Design the worm for a small gear drive; there are two drives in a cleaning robot, so 200,000 a year. All distances run from the motor's face along its shaft.

The shaft is 2.3 mm across, 12 mm long, with a 0.5 mm chamfer at its end. The worm must turn with it and stay put under 33 N of thrust either way. Torque is 15 mN m lasting and 21 mN m at peak, at 11,000 rpm, in both directions.

It drives an acetal wheel of 32 teeth, module 0.8, slanted 8.2 degrees for a right-hand worm, at a ratio of 32. The wheel's axis crosses at 14.5 mm, with 15.73 mm between the axes, and its tip diameter is 27.5 mm.

A sintered bush of 3 mm bore supports the far end, from 23.3 to 27.3 mm. The drive is greased. Keep at least 2 mm clear of the motor's face, where its spigot stands.

A ratio of 32 on 32 teeth means a single start. The axes then leave a pitch diameter of 5.6 mm, so the worm is 7.2 mm outside and 3.6 mm at its root.

With a 2.28 mm bore only 0.66 mm of wall is left there, so it is steel. The torque adds little stress: 21 N mm x 1.8 / 13.8 mm⁴ = 3 MPa. The press fit loads this wall far more, and is to be tested. Free-cutting bar suits turning at this volume. Bore, thread and journal are cut in one chucking, which keeps them in line at 11,000 rpm.

The bore is a press fit on the 2.3 mm shaft. The shaft's end stops in the drill's cone, which sets the worm 2.5 mm from the motor's face without a gauge.

The thread is 20.5 mm long. The wheel's tips reach about 6.4 mm to each side of its axis, so they stay on full thread. It ends 0.3 mm before the bush, and a 2.96 mm journal, 4.5 mm long, runs in it.

CAD program (build123d, mm):

```python
"""Worm. Single start, right hand; along z from its bored end, with a journal at the other."""

import math
from build123d import *

DRAFT = 1  # degrees
WORM_PRESS = 0.02
WORM_MODULE = 0.8
WORM_PITCH_D = 5.6
LEAD_ANGLE = math.degrees(math.asin(WORM_MODULE / WORM_PITCH_D))
LEAD = math.pi * WORM_MODULE / math.cos(math.radians(LEAD_ANGLE))
WORM_D, WORM_ROOT_D = WORM_PITCH_D + 2 * WORM_MODULE, WORM_PITCH_D - 2.5 * WORM_MODULE
WORM_GROOVE = LEAD / 2 - 2.5 * WORM_MODULE * math.tan(math.radians(20))  # width at its root
WORM_LONG, WORM_CHAMFER, WORM_GAP, WORM_JOURNAL = 20.5, 0.5, 2.5, 4.5
MOTOR_SHAFT_D = 2.3
MOTOR_SHAFT_L = 12
MOTOR_SHAFT_EDGE = 0.5
WORM_DRILL, WORM_REAMED = 2.2, MOTOR_SHAFT_L - WORM_GAP - MOTOR_SHAFT_EDGE + 0.1
WORM_BORE_TIP = MOTOR_SHAFT_L - WORM_GAP + (MOTOR_SHAFT_D / 2 - MOTOR_SHAFT_EDGE) / math.tan(math.radians(59))  # the shaft's end stops in the drill's cone
WORM_BUSH = (3, 6, 4, 9, 1.5)
SHAFT_PLAY = 0.04


def lean(high, draft=DRAFT):
    return abs(high) * math.tan(math.radians(draft))


def turned(outline):
    """An outline of (radius, z), revolved."""
    with BuildPart() as body:
        with BuildSketch(Plane.XZ):
            with BuildLine():
                Polyline(*outline, close=True)
            make_face()
        revolve(axis=Axis.Z)
    return body.part


def peg(d, z0, z1, draft=DRAFT):
    """A round post, d across at z0, that widens toward z1; with a negative draft, the pin that cores a hole."""
    return turned([(0, z0), (d / 2, z0), (d / 2 + lean(z1 - z0, draft), z1), (0, z1)])


def seat(d, mouth, floor):
    """A plain bore with a lead-in at its mouth."""
    step = math.copysign(0.4, floor - mouth)
    return turned([(0, mouth), (d / 2 + 0.4, mouth), (d / 2, mouth + step), (d / 2, floor), (0, floor)])


def pin(d, z0, z1, edge=0.2):
    with BuildPart() as body:
        add(peg(d, z0, z1, 0))
        chamfer(body.edges().filter_by(GeomType.CIRCLE), edge)
    return body.part


cone = WORM_BORE_TIP - WORM_DRILL / 2 / math.tan(math.radians(59))
outer, root = WORM_D / 2 + 0.2, WORM_ROOT_D / 2
mouth = WORM_GROOVE / 2 + (outer - root) * math.tan(math.radians(20))
with BuildSketch(Plane.XZ) as section:
    Polygon((root, -WORM_GROOVE / 2), (outer, -mouth), (outer, mouth), (root, WORM_GROOVE / 2), align=None)
groove = Solid.sweep(section.sketch.face(), Edge.make_helix(LEAD, LEAD, WORM_PITCH_D / 2), is_frenet=True)
with BuildPart() as worm:
    add(turned([(0, 0), (WORM_D / 2 - WORM_CHAMFER, 0), (WORM_D / 2, WORM_CHAMFER), (WORM_D / 2, WORM_LONG - WORM_CHAMFER), (WORM_D / 2 - WORM_CHAMFER, WORM_LONG), (0, WORM_LONG)]))
    for turn in range(-1, 9):
        add(Pos(0, 0, turn * LEAD) * groove, mode=Mode.SUBTRACT)
    add(pin(WORM_BUSH[0] - SHAFT_PLAY, WORM_LONG - 1, WORM_LONG + WORM_JOURNAL, 0.3))
    add(seat(MOTOR_SHAFT_D - WORM_PRESS, 0, WORM_REAMED), mode=Mode.SUBTRACT)
    add(turned([(0, 1), (WORM_DRILL / 2, 1), (WORM_DRILL / 2, cone), (0, WORM_BORE_TIP)]), mode=Mode.SUBTRACT)

result = worm.part
```
